Guide piece for a telescopic robot forearm: a box tube slides in a channel, and its inner end needs a bearing on each narrow side. Sizes are centred on the tube's axis.

- Channel: 64 × 43 mm, painted aluminium.
- Tube: 56.15 × 37.1 mm, anodised, wall 2.7 mm. Each narrow side has a 10 mm hole, its middle 10 mm from the tube's end.
- A fixed foot, 37 mm wide, passes through a slot in one wide side of the tube's end. Keep clear of it.
- Play wanted: about 0.1 mm on each face.
- Load: up to 1.05 kN against one 43 mm wall of the channel, when fully out.
- Motion: 300 mm of stroke at 20 mm/s, without regular greasing.
- At full stroke a 5 mm stop screw, standing 3 mm into the channel, meets the shoe's end.
- To be changed with hand tools.
- 50 a year.

Acetal slides on painted or anodised aluminium without grease, and is easily milled to a close size.

The shoe is a U that straddles the tube's narrow side, so one piece guides in both directions. Its back is 3.8 mm thick and 42.76 mm wide, and its two cheeks are 2.8 mm thick. That leaves 0.12 mm of play to the channel on every face.

The cheeks reach 9 mm down the tube's wide sides and end 19.1 mm from the axis, just clear of the fixed foot, which reaches 18.5 mm.

At 20 mm long, the back has about 730 mm² of flat face inside its chamfer, so 1.05 kN presses it with 1.4 MPa, little for acetal. The 1 mm chamfer keeps its edges from digging into the channel.

A peg 10.08 mm across and 2.5 mm high presses into the tube's hole and takes the push of the stop. It ends just short of the wall's inner face. No screw is needed, so a worn shoe is simply levered off.

The part in FreeCAD (millimetres):

```python
"""Tube shoe. It straddles a narrow side of the tube's inner end. The origin lies on that side's face, at the middle of its hole and 28.08 mm from the tube's axis; Y runs along the tube, and Z points away from it."""

import FreeCAD as App
import Part
from FreeCAD import Vector

FOREARM_LID = 48
CHANNEL_HALF = 32
CHANNEL_FLOOR = 5
TUBE_STOCK = (57.15, 38.1)
TUBE_SKIM = 0.5
TUBE_W, TUBE_H = (size - 2 * TUBE_SKIM for size in TUBE_STOCK)
SHOE_L = 20
SHOE_PEG = 10
GUIDE_PLAY = 0.12

half = (FOREARM_LID - CHANNEL_FLOOR) / 2 - GUIDE_PLAY
top = CHANNEL_HALF - GUIDE_PLAY - TUBE_W / 2

shoe = Part.makeBox(2 * half, SHOE_L, top + 9, Vector(-half, -SHOE_L / 2, -9))
shoe = shoe.makeChamfer(1, [e for e in shoe.Edges if e.CenterOfMass.z > top - 0.01])
shoe = shoe.cut(Part.makeBox(TUBE_H, 2 * SHOE_L, 9, Vector(-TUBE_H / 2, -SHOE_L, -9)))
shoe = shoe.fuse(Part.makeCylinder((SHOE_PEG + 0.08) / 2, 2.5, Vector(0, 0, -2.5))).removeSplitter()

result = shoe
Part.show(result)
```
